When a cart clips an upright door frame, this part must touch first, standing at least 5 mm beyond the steel both sideways and forward. It sits on the flat side of a front leg, 3 mm thick, which has three 4.1 mm holes in a vertical row at 60 mm pitch. From the middle hole, the leg's front edge is 8.5 mm ahead, and a shelf tab standing 2 mm proud of the leg begins 105 mm above; washing warms the part by about 30 °C, and two per cart makes 4,000 a year.

Polyethylene (HDPE) is softer than the steel it shields, and washing does not harm it. A plain strip shape lets it be sawn from extruded 30 x 8 mm stock and drilled, with no mould.

The 8 mm thickness stands 6 mm beyond the shelf tab. The strip's middle lies 6 mm ahead of the rivets, which puts its front 12.5 mm past the leg. At 152 mm long it ends 29 mm below the tab.

Three 4 mm blind rivets hold it, with heads 8.4 mm across and 1.7 mm high. Counterbores 10 mm wide and 3.5 mm deep sink these heads 1.8 mm below the face. They leave 4.5 mm of plastic, so the grip with the leg is 7.5 mm.

The holes are 4.5 mm. Over 30 °C the plastic grows about 0.24 mm more than the steel across one 60 mm pitch, and the 0.25 mm of play round each rivet takes that up.

CAD program (CadQuery, mm):

```python
"""Bumper. Origin: the middle rivet hole, on the face that lies on the leg; the length runs along y."""

import cadquery as cq

BUMPER_L, BUMPER_W, BUMPER_T, BUMPER_R = 152, 30, 8, 1
BUMPER_OFFSET = 6  # the strip's middle lies ahead of the rivets
RIVET_PITCH = 60
BUMPER_HOLE = 4.5
RECESS_D, RECESS_DEPTH = 10, 3.5

bumper = (
    cq.Workplane("XY", origin=(BUMPER_OFFSET, 0, 0))
    .box(BUMPER_W, BUMPER_L, BUMPER_T, centered=(True, True, False))
    .edges("|Y")
    .fillet(BUMPER_R)
    .faces(">Z")
    .workplane(origin=(0, 0, BUMPER_T))
    .pushPoints([(0, -RIVET_PITCH), (0, 0), (0, RIVET_PITCH)])
    .cboreHole(BUMPER_HOLE, RECESS_D, RECESS_DEPTH)
)

result = bumper
```
